A gear motor on an 8 mm plate must be carried from a conveyor's 5 mm end plate, 35 mm away, with a toothed belt running round the space between them. Your part stands inside that belt's loop and joins the two plates.

Both plates offer places for two M5 screws, 41 mm apart on a level line. In the end plate these are slots, so that motor, plate and part slide together to tighten the belt.

Near the screw on the motor's side, the belt's teeth pass 10 mm below the line and 19 mm above it. Lengthwise there is at least 8 mm of room beyond each screw.

At peak the belt pulls 420 N along the line, in a plane between the two plates, and the motor twists with 6 N m. The shafts must stay parallel. Needed: 1,000 a year.

Parallel shafts need a stiff joint with broad, square faces. Two separate spacers could lean, so I use one solid block of 6061-T6 that bears on both plates with its whole ends.

It is 54 mm long, 16 mm high and 35 mm deep. The 35 mm is the width of a standard flat bar, so both bearing faces are drawn edges that need no machining. The saw only cuts the length. At 16 mm high, centred on the screws' line, it stays 2 mm clear of the belt's teeth below.

From each face, two M5 threads go 12 mm deep in a jig, 41 mm apart. Opposite holes leave about 5 mm of solid metal between them. The screws from the two plates therefore never meet, and either plate can be loosened alone.

The belt pulls in a plane that passes through the block, so it hardly tilts the motor.

CAD program (FreeCAD, mm):

```python
"""Motor block. It bears on the motor plate and on the end plate with its whole faces."""

import FreeCAD as App
import Part
from FreeCAD import Vector

MOTOR_BLOCK_YS = (120, 161)
MOTOR_BLOCK = (54, 16, 35)
MOTOR_BLOCK_THREAD = (5, 12)
COARSE = {3: 0.5, 4: 0.7, 5: 0.8, 6: 1}
BOTH = (-1, 1)
BLOCK_SCREWS = [(y - sum(MOTOR_BLOCK_YS) / 2, 0) for y in MOTOR_BLOCK_YS]


def tap(plane, points, size, depth):
    """Blind threads behind a plane, with the tap drill's run-out."""
    core, floor = (size - COARSE[size]) / 2, depth + 2 * COARSE[size]
    thread = Part.makeCylinder(size / 2, depth, Vector(0, 0, -depth))
    run_out = Part.makeCylinder(core, floor - depth, Vector(0, 0, -floor))
    tip = Part.makeCone(0, core, 0.6 * core, Vector(0, 0, -floor - 0.6 * core))
    one = thread.multiFuse([run_out, tip])
    return [one.transformed((plane * App.Placement(Vector(*p, 0), App.Rotation())).toMatrix()) for p in points]


length, width, height = MOTOR_BLOCK
block = Part.makeBox(length, width, height, Vector(-length / 2, -width / 2, -height / 2))
for way in BOTH:
    face = App.Placement(Vector(0, 0, way * height / 2), App.Rotation(Vector(1, 0, 0), 0 if way > 0 else 180))
    block = block.cut(tap(face, BLOCK_SCREWS, *MOTOR_BLOCK_THREAD))

result = block.removeSplitter()
Part.show(result)
```
